Behind a robot's wrist a rubber sealing cap, 47 mm across and flush with the flat back, has to be shielded from knocks and from passing cables. That back is 76 mm wide and 62 mm high, lies 31 mm behind the wrist's bend axis, and has two M3 threads, 6 mm deep, at ±32 mm from its middle along the width. The wrist's body is a barrel of 44 mm radius about the same axis, and it swings 120° each way in a fork 79 mm wide where nothing stands nearer than 48 mm to the axis. The shield carries no load, and 1,200 a year are wanted.

The simplest shape that can't catch anything is the missing piece of the barrel. I carry the 44 mm radius on over the flat back, which makes a low dome 13 mm high. Its round keeps 4 mm from the fork at every angle. The width stays at the wrist's 76 mm, which leaves 1.5 mm to the fork on each side, and the height is 59 mm, just inside the flat.

As it bears no load, it is a PC-ABS moulding with a 2.5 mm wall. It parts on the seam, with 2° of draft on the sides and a 3.8 mm radius on the outer edges.

Two M3 × 8 screws sit in wells on 3 mm floors. They reach 5 mm into the wrist's 6 mm threads, and their heads lie well below the dome. They go in with a dry locking patch, because liquid locker cracks this plastic.

The part in build123d (millimetres):

```python
"""Wrist cover."""

from functools import cache
from math import radians, tan
from build123d import *

LEFT, RIGHT = 1, -1
SIDES = (LEFT, RIGHT)


def mirrored(*points):
    """Each point, and its twin on the other side of the first coordinate's zero."""
    return [(side * a, b) for a, b in points for side in SIDES]


DRAFT = 1
RESIN_WALL = 2.5
RESIN_CORNER = 3.8
CLEARANCE = {3: 3.4, 4: 4.5, 5: 5.5, 6: 6.6, 8: 9}
HEAD = {3: 5.5, 4: 7, 5: 8.5, 6: 10, 8: 13}  # ISO 4762
WRIST_BARREL = 44
WRIST_HALF = 38
WRIST_BACK = -31
WRIST_COVER_SCREWS, WRIST_COVER_LUG = mirrored((32, 0)), 3


def outline(*corners):
    """A polygon through (x, y) or (x, y, corner radius)."""
    with BuildSketch() as sketch:
        Polygon(*[corner[:2] for corner in corners], align=None)
        for x, y, *radius in corners:
            if radius:
                fillet(sketch.vertices().sort_by_distance((x, y, 0))[0], radius[0])
    return sketch.sketch


def oblong(x0, x1, y0, y1, radius=0):
    return outline(*[(x, y, radius) if radius else (x, y) for x, y in ((x0, y0), (x1, y0), (x1, y1), (x0, y1))])


def centred(width, height, radius=0, centre=(0, 0)):
    return oblong(centre[0] - width / 2, centre[0] + width / 2, centre[1] - height / 2, centre[1] + height / 2, radius)


def disc(radius, centre=(0, 0)):
    with BuildSketch() as sketch:
        with Locations(centre):
            Circle(radius)
    return sketch.sketch


def prism(sketch, start, end, plane=Plane.XY, taper=0):
    """The sketch on a plane, from start to end along its normal."""
    with BuildPart() as part:
        extrude(sketch, end - start, taper=taper)
    return plane.offset(start) * part.part


def rod(diameter, start, end, plane=Plane.XY, centre=(0, 0), taper=0):
    return prism(disc(diameter / 2, centre), start, end, plane, taper)


def turned(*corners):
    """A half section (radius, z) revolved about z."""
    with BuildPart() as part:
        revolve(Plane.XZ * outline(*corners), Axis.Z)
    return part.part


def cut(*shapes):
    add(shapes, mode=Mode.SUBTRACT)


def wells(points, thread, lug, height, rim=0):
    """The cored screw wells of a cover, each with its hole; lug and height count from the rim."""
    hole, head, slope = CLEARANCE[thread] / 2, HEAD[thread] / 2 + 0.55, tan(radians(DRAFT))
    well = turned((0, -2), (hole, -2), (hole + (lug + 2) * slope, lug), (head, lug), (head + 2 * (height - lug) * slope, height), (0, height))
    return [Pos(x, y, rim) * well for x, y in points]


def posts(points, diameter, height):
    """Screw bosses that hang from a cover's top, thinnest at its rim."""
    post = turned((0, -3), (diameter / 2, -3), (diameter / 2 + (height + 3) * tan(radians(2)), height), (0, height))
    return [Pos(x, y) * post for x, y in points]


def wrist_cover_body(inset):
    """The back of the barrel, drawn with its seam on z = 0."""
    with BuildPart() as part:
        add(rod(2 * (WRIST_BARREL - inset), -50, 50, Plane.YZ, (0, WRIST_BACK)))
        add(prism(centred(2 * (WRIST_HALF - inset), 59 - 2 * inset, RESIN_CORNER + 1 - inset), -6, 20, taper=2), mode=Mode.INTERSECT)
        fillet(part.faces().sort_by(Axis.Z)[-1].edges(), RESIN_CORNER - inset)
        split(bisect_by=Plane.XY.offset(-inset))
    return part.part


@cache
def wrist_cover_skin():
    return wrist_cover_body(0) - wells(WRIST_COVER_SCREWS, 3, WRIST_COVER_LUG, 20)


@cache
def wrist_cover_room():
    return wrist_cover_body(RESIN_WALL) - posts(WRIST_COVER_SCREWS, 10.5, 20)


@cache
def make_wrist_cover():
    with BuildPart() as part:
        add(wrist_cover_skin())
        cut(wrist_cover_room())
    return part.part


result = make_wrist_cover()
```
